The rear lift of a small crawler hangs on a tower of two steel posts. This part joins the posts to the hull's deck and lets the tower be unbolted.

All positions are from the line through the post centres, and from the robot's middle:
- Posts: 50 mm square, 75 mm either side. Upright gussets, 12.7 mm thick, run forward from them to 91 mm ahead.
- Hull: threads for M12 bolts at ±124 mm, 119 and 21 mm ahead. The deck is backed by a cross wall 5 mm behind the line.
- An equipment shelf is held down by two short M8 bolts at ±60 mm, 122 mm ahead. There is no access from below.
- Room: 157 mm either side, 155 mm ahead.
- Load, when the lift pulls at full pressure on an implement caught at its lower pins: 10 kN rearward at 375 mm above the deck, with 23 kN down at 55 mm behind the line.

Wet and muddy. 20 a year.

The load tries to tip the tower backward over the cross wall: 10 × 375 + 23 × 50 = 4,900 N m. The front bolts take most of it, about 19 kN each, and they sit some 51 mm from the nearest gusset corner. The plate has to carry that in bending.

I choose 15.9 mm S355. Spread at 45° and less the shelf's M8 hole, the loaded strip is 94 mm wide, and the stress is 19,000 × 51 / (94 × 15.88² / 6) = 245 MPa, against 355 MPa yield. On the same sum 10 mm plate would yield.

It is a flat laser-cut rectangle, 300 × 174 mm, welded to the posts and gussets. It reaches 9 mm behind the posts, which leaves room for the weld there. The four M12 holes are 13 mm, so the welded tower still finds its threads. The shelf's two M8 holes are tapped in the plate itself, since no nut can be reached underneath.

The model, in CadQuery:

```python
"""Tower foot.

x runs across from the robot's middle, y rearward with the line through the post centres at 1330, z up from the ground with the deck's top at 425.
"""

import cadquery as cq

T16 = 15.88
CLEAR = {3: 3.4, 4: 4.5, 5: 5.5, 6: 6.6, 8: 9, 10: 11, 12: 13, 16: 17, 20: 21}
SIDES = (-1, 1)
DECK_Z = 425
SHELF_FOOT_BOLTS = (60, 1208)
TOWER_FOOT_Y = (1190, 1360)
TOWER_BOLTS = ((124, 1211), (124, 1309))


def both(points):
    """Points and their mirror images."""
    return [(s * p[0], *p[1:]) for s in SIDES for p in points]


front, rear = TOWER_FOOT_Y[0], TOWER_FOOT_Y[1] + 4

foot = (
    cq.Workplane("XY", origin=(0, 0, DECK_Z))
    .center(0, (front + rear) / 2)
    .rect(2 * 150, rear - front)
    .extrude(T16)
    .edges("|Z")
    .fillet(10)
    .faces(">Z")
    .workplane(origin=(0, 0, 0))
    .pushPoints(both(TOWER_BOLTS))
    .hole(CLEAR[12])
    .faces(">Z")
    .workplane(origin=(0, 0, 0))
    .pushPoints(both([SHELF_FOOT_BOLTS]))
    .hole(8)
)

result = foot
```
